All power electronics of a 48 V carrier go in as one unit on this base. x is rearward from the machine's middle, y from its centre line.

It lies on a steel floor from x 298 to 486, held from below by M6 at (330, ±52) and (465, ±18). Ahead of x 298 it hangs free, up to batteries at x 185. It is lowered between bars 376 mm apart.

From above, M5:
- inverters at (423, ±110), 106 x 136 pattern; they shed heat through their feet
- four units at x 232, y ±45 and ±135, holes 48 apart in x
- pairs in y: (305, 124) and (290, 0), 104 apart; (348, 124), 64 apart

M3: circuit board (312, -124), 74 x 106.

Keep clear: gland nuts, 35 mm across, at (342, ±20); grommets, 25 mm, at (413, ±26). Load 3 kg. 150 a year.

Two inverters need their heat carried off, so the base is aluminium, lying flat on the steel floor. I cut it from 6 mm 6061-T6 by laser, then drill and tap it. No nuts are needed, and nobody could reach them under the part that rests on the floor.

The thickness serves the threads: M5 and M6 both run through the full 6 mm. It also carries the 98 mm that hang free in front, where the fuses and contactor weigh well under a kilogram.

At 370 mm wide it passes between the bars with 3 mm on each side. It runs from x 200 to 484, 15 mm clear of the batteries.

Each pair of cable entries gets one crosswise slot: 38 mm wide for the gland nuts, 28 mm for the grommets. The plate can then be lowered over entries that are already fitted. Outer corners are rounded by 5 mm.

The model, in FreeCAD:

```python
"""Electrical plate."""

import math
import FreeCAD as App
import Part
from FreeCAD import Vector

SIDES = (-1, 1)
BOTH = (-1, 1)
TRACK_Y = 313
SPROCKET_X = 443
MOTOR_W0 = -172
POWER_SEAT = 67
POWER_PLUG = (38, 32, 34, 55)
SIGNAL_PLUG = (20, 18, 26, 36)
SHIELD_T = 18
SHIELD_W0 = MOTOR_W0 - SHIELD_T
CAN_T = 1.5
CAN_POST, SIGNAL_R, SIGNAL_ANGLE = (5, 20, 8, 10), 37, 145  # post: thread, height, stud, tapped depth
BRAKE_L = 49.8
BRAKE_W0 = SHIELD_W0 - BRAKE_L
SHEET = 3
HULL_W = 422
HULL_IN = HULL_W / 2 - SHEET
RIM_W = 20
INSIDE_W = 2 * (HULL_IN - RIM_W) - 6  # what passes between the rim bars
BASE_X0, BASE_X1, BASE_T = 200, 484, 6
BASE_SCREWS = [(330, -52), (330, 52), (465, -18), (465, 18)]
GROMMET_D = 25
MOTOR_CABLE_D = 15
POWER_WAY = (SPROCKET_X - POWER_SEAT - POWER_PLUG[2], 20)
INVERTER_AT = (423, 110)
INVERTER_SCREWS = (106, 136)
UNIT_SPOTS = [(232, 135 - 90 * k) for k in range(4)]
UNIT_SCREWS = 48
CONVERTER_AT = (305, 124)
CONVERTER_SCREWS = 104
SAFETY_AT = (290, 0)
SAFETY_SCREWS = 104
RESISTOR_AT = (348, 124)
RESISTOR_SCREWS = 64
BOARD_AT = (312, -124)
BOARD_SCREWS = (74, 106)


def polar(r, degrees):
    return r * math.cos(math.radians(degrees)), r * math.sin(math.radians(degrees))


def corners_of(width, height, at=(0, 0)):
    return [(at[0] + i * width / 2, at[1] + j * height / 2) for i in BOTH for j in BOTH]


SIGNAL_AT = polar(SIGNAL_R, SIGNAL_ANGLE)
CAN_W0 = BRAKE_W0 - CAN_POST[1] - CAN_T
POWER_WAYS = [(POWER_WAY[0], side * POWER_WAY[1]) for side in SIDES]
SIGNAL_WAYS = [(SPROCKET_X + SIGNAL_AT[0], side * (TRACK_Y + CAN_W0 - SIGNAL_PLUG[2])) for side in SIDES]
POWER_GLAND = (25, 29, MOTOR_CABLE_D + 0.4, 26)
INVERTER_SPOTS = [(INVERTER_AT[0], side * INVERTER_AT[1]) for side in SIDES]
UNIT_HOLES = ([spot for at in INVERTER_SPOTS for spot in corners_of(*INVERTER_SCREWS, at)]
              + [(x + way * UNIT_SCREWS / 2, y) for x, y in UNIT_SPOTS for way in BOTH]
              + [(x, y + way * pitch / 2) for (x, y), pitch in ((CONVERTER_AT, CONVERTER_SCREWS), (SAFETY_AT, SAFETY_SCREWS), (RESISTOR_AT, RESISTOR_SCREWS)) for way in BOTH])
BOARD_HOLES = corners_of(*BOARD_SCREWS, BOARD_AT)
BASE_THREADS = {3: BOARD_HOLES, 5: UNIT_HOLES, 6: BASE_SCREWS}


def slot(x, y, width):
    """A cutter along y, its end arcs centred on (x, -y) and (x, y)."""
    r = width / 2
    z = -1
    wire = Part.Wire([
        Part.LineSegment(Vector(x + r, -y, z), Vector(x + r, y, z)).toShape(),
        Part.Arc(Vector(x + r, y, z), Vector(x, y + r, z), Vector(x - r, y, z)).toShape(),
        Part.LineSegment(Vector(x - r, y, z), Vector(x - r, -y, z)).toShape(),
        Part.Arc(Vector(x - r, -y, z), Vector(x, -y - r, z), Vector(x + r, -y, z)).toShape(),
    ])
    return Part.Face(wire).extrude(Vector(0, 0, BASE_T + 2))


plate = Part.makeBox(BASE_X1 - BASE_X0, INSIDE_W, BASE_T, Vector(BASE_X0, -INSIDE_W / 2, 0))
plate = plate.makeFillet(5, [e for e in plate.Edges if e.BoundBox.ZLength > BASE_T / 2])

cutters = [slot(x, y, width)
           for (x, y), width in ((POWER_WAYS[1], POWER_GLAND[1] + 9), (SIGNAL_WAYS[1], GROMMET_D + 3))]
for d, spots in BASE_THREADS.items():
    for x, y in spots:
        cutters.append(Part.makeCylinder(d / 2, BASE_T + 2, Vector(x, y, -1)))

result = plate.cut(cutters)
Part.show(result)
```
